A welding robot's boom twists its column with up to 3.1 kN m. The column is a box of steel plate, and we want a stiffener inside it, 928 mm above the foot, to stop the box from racking into a diamond.

At that level the box is 406 mm wide inside. From the front plate's inner face to the leaning back plate there are 662 mm. The back plate is the last to go on, from outside, and nobody can reach the stiffener after that.

About ten cables and hoses, each up to 16 mm thick, climb through the box. Leave them a way of at least 220 mm across and 400 mm front to back, centred, with no sharp corners. We build 40 columns a year, with one stiffener at this level.

A flat frame does this job: its corners keep the box square while the lines pass through its middle. It is 406 x 661 mm, laser-cut from 8 mm S355.

It is welded to the front and side plates while the box is still open at the back. The rear edge can't be welded once the back plate is on, so it stops about 1 mm short and doesn't hold that plate off its seams.

The window is 260 x 501 mm. That is more than the lines need, and leaves a rim 73 mm wide at the sides and 80 mm at front and back. Its corners have a radius of 50 mm, so that the rim is deepest where racking bends it, and no cable lies in a notch.

CAD program (FreeCAD, mm):

```python
"""Diaphragm A."""

import math
import FreeCAD as App
import Part
from FreeCAD import Vector

TRAVEL_GUIDE_TOP = 60  # height of the block over the seat
SEAT_T = 25
PAD_T = 23
GRIND = 0.3
FOOT_T = 25
FLOOR_T = 15
FLOOR_Z = FOOT_T + FLOOR_T
BEAM = 90
SEAT_Z = FLOOR_Z + BEAM + SEAT_T
CARRIAGE_T = 35 - 2 * GRIND
CARRIAGE_Z = SEAT_Z + TRAVEL_GUIDE_TOP
DECK_Z = CARRIAGE_Z + CARRIAGE_T
COLUMN_W = 430
COLUMN_FRONT = -390
COLUMN_TOP = 4290
COLUMN_DEEP = (755, 465)  # at the foot and at the top
BASE_T, FRONT_T, WALL_T, BACK_T, TOP_T = PAD_T, 15, 12, 10, 12
COLUMN_Z = DECK_Z + BASE_T
COLUMN_H = COLUMN_TOP - TOP_T - COLUMN_Z
COLUMN_LEAN = math.atan((COLUMN_DEEP[0] - COLUMN_DEEP[1]) / COLUMN_H)
COLUMN_IN = COLUMN_W - 2 * WALL_T
DIAPHRAGM_ZS = (1200, 2300, 3400)
BOOM_T = 8


def column_back(z):
    """The y of the column's back at a height."""
    return COLUMN_FRONT + COLUMN_DEEP[0] - (z - COLUMN_Z) * math.tan(COLUMN_LEAN)


level = 0

deep = round(column_back(DIAPHRAGM_ZS[level]) - BACK_T - 2 - COLUMN_FRONT - FRONT_T)
plate = Part.makeBox(COLUMN_IN, deep, BOOM_T, Vector(-COLUMN_IN / 2, 0, 0))
window = Part.makeBox(260, deep - 160, BOOM_T, Vector(-130, 80, 0))
window = window.makeFillet(50, [e for e in window.Edges if e.BoundBox.ZLength > BOOM_T / 2])

result = plate.cut(window)
Part.show(result)
```
